The far end of a plug-in fan module has to lead air down to the fans, let the chassis's connector in below, and find the bay's mouth. Datum: x from the middle, y back from the module's front face, z up from its underside, in mm.
- It joins a sheet sleeve that ends at y 201: 84.7 wide inside, from z 0.76 to 44.2, with rivet holes in both sides at y 194, z 20.5.
- The bay takes 88 x 45, and its stop is at y 265.
- Air comes from above, about 70 wide, as far back as y 260.
- A connector bracket 70 wide enters from the far end, between z 4 and 24, as far as y 203.
- The header's two guides, at x ±15.8, rise to z 23.6 and end at y 206.
- A board 79 wide lies on standoffs at z 4 to 5.6. It ends at y 188.5, with a tongue 34 wide to y 194.
- Plastic must be rated V-0. Yearly need: 40,000.

Ramp, tunnel and lead-in are one injection moulding in PC-ABS V0, with walls of about 2.2; the tunnel's draft thickens its sides to about 3.4 and its floor to 3.1 just behind the sleeve, where the step out from the plug also makes the sides above the ramp about 3.7 thick for 3 mm. One slide draws the tunnel, and two form the plug's sides.

The ramp's face falls by 7.5 degrees to z 27.3 at y 200, which keeps its underside above the header's guides. The tunnel below is 83 wide at its mouth and drafted by 1 degree, so it is still about 81 wide at the header. Its floor is cut away ahead of y 190 to clear the board's standoffs.

The front 21 mm plug into the sleeve with 0.2 a side. A tapered lead-in of 0.7 starts them, and a rivet hole on each side holds them.

Behind the sleeve the body is 87.8 wide at its underside, just inside the sleeve's outline, and narrows upward with 0.5 degrees of draft. The far corners are rounded to 2.4. Chamfers at top and bottom, at least 1.5 high at 30 degrees, guide the module into the mouth.

CAD program (CadQuery, mm):

```python
"""Air ramp."""

from math import radians, tan
import cadquery as cq

WIDTH, HEIGHT, LENGTH, SLEEVE = 88, 45, 264.5, 201
T = 0.76  # sheet, and the inside radius of its bends
PLAY = 0.15  # a side, between sheets that nest
OUTER, INNER, MID = WIDTH / 2, WIDTH / 2 - 2 * T - PLAY, HEIGHT / 2
SEAM_GAP = 0.3
WINDOW_W = 69.4
UNDER_HOLE = 3.3  # for a 3 mm rivet, with play for the scatter of the sleeve's holes
RAMP_RIVET = (194, 20.5)
RAMP_Y, RAMP_FOOT, RAMP_Z, RAMP_SLOPE, RAMP_WALL, DRAFT = 180, 200, 27.3, 7.5, 2.2, 0.5
SHOULDER = SLEEVE + SEAM_GAP
PLUG_X, PLUG_LEAD = INNER - 0.2, 0.7  # half width and lead-in of the end in the sleeve
TUNNEL_W, FLOOR_Y, FLOOR_T, SKIRT = 83, 190, 2, 1.8
NOSE_H, NOSE_L = 1.5, 2.6  # lead-in for the bay's mouth, at top and bottom
MARKS = [(28, 230), (28, 206.5), (31, 186.5)]  # ejector pads: x, y
MARK_D, MARK_DEPTH = 6.2, 0.2


def deck(drop=0):
    """All that lies above the ramp's face, lowered by drop."""
    z = RAMP_Z - drop
    near, far = (RAMP_FOOT - 50, z - 50 * tan(radians(DRAFT))), (RAMP_FOOT + 100, z + 100 * tan(radians(RAMP_SLOPE)))
    return (
        cq.Workplane("YZ")
        .polyline([near, (RAMP_FOOT, z), far, (far[0], 2 * HEIGHT), (near[0], 2 * HEIGHT)])
        .close()
        .extrude(WIDTH, both=True)
    )


def tunnel():
    # under the ramp, for the chassis's connector
    way = (
        cq.Workplane("XZ", origin=(0, LENGTH + 1, (FLOOR_T + HEIGHT) / 2))
        .rect(TUNNEL_W, HEIGHT - FLOOR_T)
        .extrude(LENGTH + 1 - (RAMP_Y - 3), taper=1)
    )
    return way.cut(deck(RAMP_WALL))


def pocket(x0, x1, y0, y1):
    """A drafted pocket from the top down to the ramp's face, by its four sides."""
    return (
        cq.Workplane("XY", origin=((x0 + x1) / 2, (y0 + y1) / 2, HEIGHT))
        .rect(abs(x1 - x0), abs(y1 - y0))
        .extrude(MID - HEIGHT, taper=DRAFT)
        .intersect(deck())
    )


side, rib, tip, top = OUTER - 0.1, WINDOW_W / 2, LENGTH + 0.4, HEIGHT - T - 0.2
end = tip - RAMP_WALL

# the end that plugs into the sleeve
plug = (
    cq.Workplane("YZ")
    .polyline([
        (RAMP_Y, T),
        (SHOULDER + 3, T),
        (SHOULDER + 3, top),
        (RAMP_Y + (top - T) * tan(radians(DRAFT)), top),
    ])
    .close()
    .extrude(PLUG_X, both=True)
    .edges("|Y").edges("<Z").chamfer(T)
)
spread = (LENGTH - RAMP_Y) * tan(radians(20))
lead = (
    cq.Workplane("XZ", origin=(0, LENGTH, (T + top) / 2))
    .rect(2 * (PLUG_X - PLUG_LEAD + spread), top - T - 2 * PLUG_LEAD + 2 * spread)
    .extrude(LENGTH - RAMP_Y, taper=20)
)
plug = plug.intersect(lead)

plan = cq.Sketch().rect(2 * side, tip - SHOULDER).vertices(">Y").fillet(2.4).reset()
body = (
    cq.Workplane("XY", origin=(0, (SHOULDER + tip) / 2, 0))
    .placeSketch(plan)
    .extrude(HEIGHT, taper=DRAFT)
)
ramp = plug.union(body)

for nose in (
    [(tip - NOSE_L, 0), (tip + NOSE_L, 0), (tip + NOSE_L, 2 * NOSE_H)],
    [(LENGTH - NOSE_L, HEIGHT), (LENGTH + NOSE_L, HEIGHT - 2 * NOSE_H), (LENGTH + NOSE_L, HEIGHT)],
):
    ramp = ramp.cut(cq.Workplane("YZ").polyline(nose).close().extrude(OUTER, both=True))

# the air way, and a channel each side of it
ramp = ramp.cut(pocket(-rib, rib, RAMP_Y - 5, end))
for s in (-1, 1):
    channel = pocket(s * (rib + RAMP_WALL), s * (PLUG_X - RAMP_WALL), RAMP_Y - 5, end).union(
        pocket(s * (rib + RAMP_WALL), s * (side - RAMP_WALL - 0.4), SHOULDER + 3, end)
    )
    ramp = ramp.cut(channel)

ramp = ramp.cut(tunnel())
ramp = ramp.cut(  # clears the board's screws
    cq.Workplane("XY").box(2 * (PLUG_X - SKIRT), 2 * FLOOR_Y, 2 * RAMP_WALL, centered=(True, True, False))
)

marks = (
    cq.Workplane("XY")
    .pushPoints([(s * x, y) for x, y in MARKS for s in (-1, 1)])
    .circle(MARK_D / 2)
    .extrude(HEIGHT)
    .intersect(deck(MARK_DEPTH))
)
ramp = ramp.cut(marks)

rivets = cq.Workplane("YZ").center(*RAMP_RIVET).circle(UNDER_HOLE / 2).extrude(OUTER, both=True)
result = ramp.cut(rivets)
```
